- Runner of a ball screw slide. It holds the ball nut and carries the table. 600 a year.
- Datum: screw axis. The rail's channel is 62 mm wide, its floor 22 mm below.
- Two rows of 6.35 mm balls at ±30.5 mm, 12 mm below the axis. End caps turn them back on a 6 mm radius, inward.
- Nut: 28 × 45 mm on a 15 mm screw, keyed by a 5 mm pin from above, clamped by an M30 × 1 ring 7.5 mm thick.
- Caps, both ends: M3 at (±8.5, −17), (±26.2, +14.2) and (±15, +12.5) mm; 3 mm pegs at (±24.5, −5).
- Table: seat 18 mm above the axis, four M6 on 42 × 46 mm, two 5 mm dowels 42 mm apart. Grease comes down from it.
- Loads: 2,150 N peak thrust, 40 kg payload, 27 N m of pitching in running and over 220 N m in an overrun.

Hard tracks and sound threads are wanted in one piece, so I use 16MnCr5: milled and drilled, case-hardened on the tracks with threads and nut seat kept soft, then ground.

At 60 × 39 mm it clears the channel by 1 mm at sides and floor. A length of 75 mm puts eleven balls in each row, and the worst one sees about 160 N in running. The last stretch of track eases away by 0.02 mm over 6 mm so that balls take load gradually.

The return bores lie 12 mm inside the tracks and are 6.8 mm wide for free running. Some 4.6 mm of steel remains between them and the nut's bore. The nut drops in from one end against a shoulder left by an 18 mm through bore, and its ring ends 0.5 mm below the face so the cap sits flat. One peg gets a round hole and the other a slot, which forgives the cap's growth. Three 4 mm holes bring grease to the nut and both return bores.

CAD program (CadQuery, mm):

```python
"""Block. Steel runner with two ball tracks, their return bores and the nut's seat. Origin in its middle, on the screw's axis."""

import math
import cadquery as cq

PITCH = {2.5: 0.45, 3: 0.5, 4: 0.7, 5: 0.8, 6: 1.0}  # ISO metric coarse
CLEAR = {3: 3.4, 4: 4.5, 6: 6.6}
FINE_PITCH = 1.0
SMALL_EDGE = 0.3
AXIS_Z = 32
PIN_SLIP = 0.03  # the carriage's pins slip in, and lie trapped in blind holes
BALL_D = 6.35
TRACK_X, TRACK_Z = 30.5, 20
ARCH_R = 3.3  # each flank is 0.52 of the ball's diameter in radius, and bears at 45 degrees
ARCH_OFFSET = (ARCH_R - BALL_D / 2) * math.sin(math.radians(45))
ROOT_W = 1.8
BLOCK_ROOT = 3.8
EASE, EASE_L = 0.02, 6  # crowning at each end of the block's tracks: a ball takes its load gradually
MOUTH, MOUTH_L = 0.4, 1.2  # beyond it the tracks flare wider than the turns
TURN_R, RETURN_D = 6, 6.8
TURN_X, RETURN_X = TRACK_X - TURN_R, TRACK_X - 2 * TURN_R
BLOCK_L, BLOCK_W, BLOCK_Z0, BLOCK_Z1 = 75, 60, 11, 50
TABLE_BOLTS = (42, 46)
TABLE_TAP = 10
DOWEL_D = 5
DOWEL_DEPTH = 5.4
OIL_D = 4
SCREW_HOLE_D = 18
NUT_D = 28
NUT_L = 45
RING_D = 30
RING_T = 7.5
RING_TAP = 10
RING_CORE = 12
RING_SINK = 0.5  # the ring ends below the block's face, so that the return cap always seats on the block
KEY_Y = -2
OIL_Y = 14
RING_SCREW_Y = 33
RING_SCREW_TAP = 9
PEG_D = 3
PEG_Z = 27
PEG_DEPTH = 3.5
PEG_SLOT_L, PEG_SLOT_DEPTH = 4, 3  # one of the cap's two pegs sits in a slot, which takes up the cap's shrinkage and growth with heat
RETURN_BOLTS = [(s * x, z - AXIS_Z) for s in (-1, 1) for x, z in ((8.5, 15), (26.2, 46.2))]
TRAY_BOLT_X, TRAY_BOLT_Z = 15, 44.5  # the cap's own screws
RETURN_TAP = 6
NUT_DEPTH = RING_SINK + RING_T + NUT_L
OIL_DEPTH = BLOCK_Z1 - TRACK_Z - 0.4 * RETURN_D


def four(a, b):
    return [(-a / 2, -b / 2), (a / 2, -b / 2), (a / 2, b / 2), (-a / 2, b / 2)]


def pair(x, y=0):
    return [(-x, y), (x, y)]


DOWEL_HOLES = pair(TABLE_BOLTS[0] / 2)
OIL_HOLES = pair(RETURN_X, OIL_Y)
PEG_HOLE, PEG_SLOT = pair(TURN_X, PEG_Z - AXIS_Z)
TRAY_BOLTS = pair(TRAY_BOLT_X, TRAY_BOLT_Z - AXIS_Z)


def front(y, z=0):
    """A face that looks toward the motor."""
    return cq.Plane(origin=(0, y, z), xDir=(1, 0, 0), normal=(0, -1, 0))


def back(y, z=0):
    """A face that looks away from the motor."""
    return cq.Plane(origin=(0, y, z), xDir=(-1, 0, 0), normal=(0, 1, 0))


def right(x, y, z=0):
    return cq.Plane(origin=(x, y, z), xDir=(0, 1, 0), normal=(1, 0, 0))


def top(z):
    return cq.Plane(origin=(0, 0, z), xDir=(1, 0, 0), normal=(0, 0, 1))


def holes(body, face, spots, d, depth, lead_in=0):
    at = body.copyWorkplane(cq.Workplane(face)).pushPoints(spots)
    if lead_in:
        return at.cskHole(d, d + 2 * lead_in, 90, depth)
    return at.hole(d, depth)


def bore(body, face, d, depth, lead_in=0):
    return holes(body, face, [(0, 0)], d, depth, lead_in)


def core_depth(d, depth):
    return depth + 2 * PITCH[d]


def drilled(body, face, spots, d, depth, lead_in=0):
    """Blind holes that end in the drill's point."""
    point = cq.Solid.makeCone(d / 2, 0, 0.3 * d, cq.Vector(0, 0, -depth), cq.Vector(0, 0, -1))
    body = holes(body, face, spots, d, depth, lead_in)
    return (
        body.copyWorkplane(cq.Workplane(face))
        .pushPoints(spots)
        .cutEach(lambda loc: point.moved(loc), True)
    )


def tapped(body, face, spots, d, depth, lead_in=0):
    body = holes(body, face, spots, d, depth, lead_in)
    return drilled(body, face, spots, d - PITCH[d], core_depth(d, depth))


def arches(face, wider=0):
    """The room round a loaded ball: two facing Gothic arches."""
    radius = ARCH_R + wider
    apex = math.sqrt(radius ** 2 - ARCH_OFFSET ** 2) - ARCH_OFFSET
    flank = radius * math.sin(math.radians(45)) - ARCH_OFFSET
    return (
        cq.Workplane(face)
        .moveTo(apex, 0)
        .threePointArc((flank, -flank), (0, -apex))
        .threePointArc((-flank, -flank), (-apex, 0))
        .threePointArc((-flank, flank), (0, apex))
        .threePointArc((flank, flank), (apex, 0))
        .close()
    )


def tracks(length, root, *flares):
    """The room of both ball rows, about their middle. Each flare is (how much wider, length), from the straight part outward."""
    y, was = length / 2 - sum(run for _, run in flares), 0
    track = arches(front(0)).extrude(y, both=True)
    for wider, run in flares:
        for end in (-1, 1):
            inner = arches(front(end * y), was).val()
            outer = arches(front(end * (y + run)), wider).val()
            track = track.union(cq.Workplane(obj=cq.Solid.makeLoft([inner, outer], True)))
        y, was = y + run, wider
    track = track.union(cq.Workplane("XY").box(2 * root, length, ROOT_W))
    return track.translate((-TRACK_X, 0, 0)).union(track.translate((TRACK_X, 0, 0)))


track, deck, end = TRACK_Z - AXIS_Z, top(BLOCK_Z1 - AXIS_Z), back(BLOCK_L / 2)
raceways = tracks(BLOCK_L, BLOCK_ROOT, (EASE, EASE_L), (MOUTH, MOUTH_L))

block = (
    cq.Workplane(top(BLOCK_Z0 - AXIS_Z))
    .box(BLOCK_W, BLOCK_L, BLOCK_Z1 - BLOCK_Z0, centered=(True, True, False))
    .cut(raceways.translate((0, 0, track)))
)
block = bore(block, end, SCREW_HOLE_D, BLOCK_L)
block = bore(block, end, RING_D, RING_TAP, SMALL_EDGE)
block = bore(block, end, RING_D - FINE_PITCH, RING_CORE)
block = bore(block, back(BLOCK_L / 2 - RING_CORE), NUT_D, NUT_DEPTH - RING_CORE, SMALL_EDGE)

for face in (front(-BLOCK_L / 2), end):
    block = holes(block, face, pair(RETURN_X, track), RETURN_D, BLOCK_L / 2, SMALL_EDGE)
    block = tapped(block, face, RETURN_BOLTS + TRAY_BOLTS, 3, RETURN_TAP)
    block = drilled(block, face, [PEG_HOLE], PEG_D, PEG_DEPTH, SMALL_EDGE)
    block = (
        block.copyWorkplane(cq.Workplane(face))
        .pushPoints([PEG_SLOT])
        .slot2D(PEG_SLOT_L, PEG_D)
        .cutBlind(-PEG_SLOT_DEPTH)
    )
    x, y, z = face.toWorldCoords(PEG_SLOT).toTuple()
    rim = cq.selectors.BoxSelector(
        (x - PEG_D, y - SMALL_EDGE, z - PEG_D),
        (x + PEG_D, y + SMALL_EDGE, z + PEG_D),
        boundingbox=True,
    )
    block = block.edges(rim).chamfer(SMALL_EDGE)

ring_screw = right(BLOCK_W / 2, RING_SCREW_Y)
block = bore(block, ring_screw, CLEAR[4], (BLOCK_W - RING_D) / 2 - RING_SCREW_TAP)
block = bore(block, ring_screw, 4, BLOCK_W / 2)
block = tapped(block, deck, four(*TABLE_BOLTS), 6, TABLE_TAP)
block = drilled(block, deck, DOWEL_HOLES, DOWEL_D + PIN_SLIP, DOWEL_DEPTH)
block = holes(block, deck, [(0, KEY_Y)], DOWEL_D + PIN_SLIP, BLOCK_Z1 - AXIS_Z)
block = holes(block, deck, [(0, OIL_Y)], OIL_D, BLOCK_Z1 - AXIS_Z)
block = holes(block, deck, OIL_HOLES, OIL_D, OIL_DEPTH)

result = block
```
